A robot's roll axis is driven through two belts. Between them, two toothed pulleys turn together on a short upright shaft, which is this part.

- Two 686 ball bearings (6 × 13 × 5 mm, inner ring 8.2 mm outside) carry it. Their outer rings slide into seats whose shoulders are 34.2 mm apart, and the shaft needs about 0.2 mm of end play.
- Both pulleys have D-shaped 8 mm bores, flat 3.3 mm from the axis. They are 12 and 9.8 mm high, the 12 mm one below.
- The lower belt pulls with up to 170 N, 12.5 mm above the shaft's lower end. The torque between the pulleys peaks at 1.3 N m.
- The bearings are pressed on at the bench, by their inner rings.
- One per robot, 120 a year.

End play sets the length: 34.2 less 0.2 makes 34 mm over both bearings. The shaft is turned from C45 in two chuckings.

Each end has a journal of 6.005 mm, 5 mm long, a light press fit. The shoulders behind them are 8 mm, so they touch only the inner rings. A 10 mm collar above the lower bearing carries the pulleys. From there 22 mm of 7.98 mm shaft takes both, 21.8 mm high together.

One milled flat, 0.7 mm deep, drives both pulleys, so they need no keys. Their bores have 0.02 mm of play on the shaft, which would let them rock at each reversal, so both are also glued on.

The lower bearing takes about 170 × 19 / 29 = 111 N, which bends the shaft with 1.1 N m at the belt. Counting the flatted section as a 7.3 mm round, that is 29 MPa, little for C45.

The model, in CadQuery:

```python
"""Idler shaft. From its lower end; both pulleys sit on the flat."""

import cadquery as cq

JOURNAL = 6.005
ARM2_H = 32
ARM2_FLOOR = 8


def turned(points):
    """Revolves (diameter, z) points about z."""
    return (
        cq.Workplane("XZ")
        .polyline([(d / 2, z) for d, z in points])
        .close()
        .revolve(360, (0, 0), (0, 1))
    )


IDLER_Z, IDLER_TOP, IDLER_COLLAR = ARM2_FLOOR - 5, ARM2_H + 5, 7
FLAT = 0.7

top, collar, seat = IDLER_TOP - IDLER_Z, IDLER_COLLAR, ARM2_H - IDLER_Z

shaft = turned([
    (0, 0), (5.4, 0), (JOURNAL, 0.3), (JOURNAL, 5),
    (8, 5), (8, 5.5), (10, 5.5), (10, collar),
    (7.98, collar), (7.98, seat), (JOURNAL, seat),
    (JOURNAL, top - 0.3), (5.4, top), (0, top),
])
shaft = shaft.cut(
    cq.Workplane("XY", origin=(4 - FLAT, 0, collar))
    .box(2 + FLAT, 12, seat - collar, centered=(False, True, False))
)

result = shaft
```
